Each fixed rear wheel of a tow tractor runs between two upright legs under a steel mounting plate. Design the leg; 600 are used a year.

From the wheel's axis:
- the mounting plate's underside is 108 mm up, and the plate is 135 mm long in the direction of travel;
- the wheel is 150 mm across, and its hub, 60 mm wide, fits between the legs;
- an M12 bolt through the axis clamps both legs against the ends of a 20 mm axle tube.

With the battery drawer pulled out, a wheel carries 80 kg. A sideways scrape adds 470 N at the floor, 75 mm below the axis. The floor is dry but dusty.

Clamped to the axle tube below and welded above, the two legs act as a stiff portal. That lets each be a flat plate: 5 mm S235, laser-cut, with no bend.

Sideways load decides the thickness. Each leg takes 235 N and bends most at its ends, with 235 × 54 mm = 12.7 N m. Across the bolt hole, about 40 mm of width remains, so the section is 40 × 5² / 6 = 167 mm³ and the stress about 76 MPa. The wheel's weight adds little.

The leg widens from 48 mm at the foot to 76 mm at the top, which lengthens the weld. It ends 24 mm below the axis, still 51 mm above the floor, and its lower corners are rounded to 15 mm. The bolt hole is 12.5 mm.

The model, in CadQuery:

```python
"""Fork leg. Its origin is on the axle; y points up."""

import cadquery as cq

WHEEL_D = 150
AXLE_Z = WHEEL_D / 2
FORK_TOP = 188
FORK_LEG = 76
PLATE = 5

top, end = FORK_TOP - PLATE - AXLE_Z, 24
leg = (
    cq.Workplane("XY")
    .polyline([(end, -end), (FORK_LEG / 2, top), (-FORK_LEG / 2, top), (-end, -end)])
    .close()
    .extrude(PLATE)
    .edges("|Z")
    .edges("<Y")
    .fillet(15)
    .faces(">Z")
    .workplane(origin=(0, 0, 0))
    .hole(12.5)
)

result = leg
```
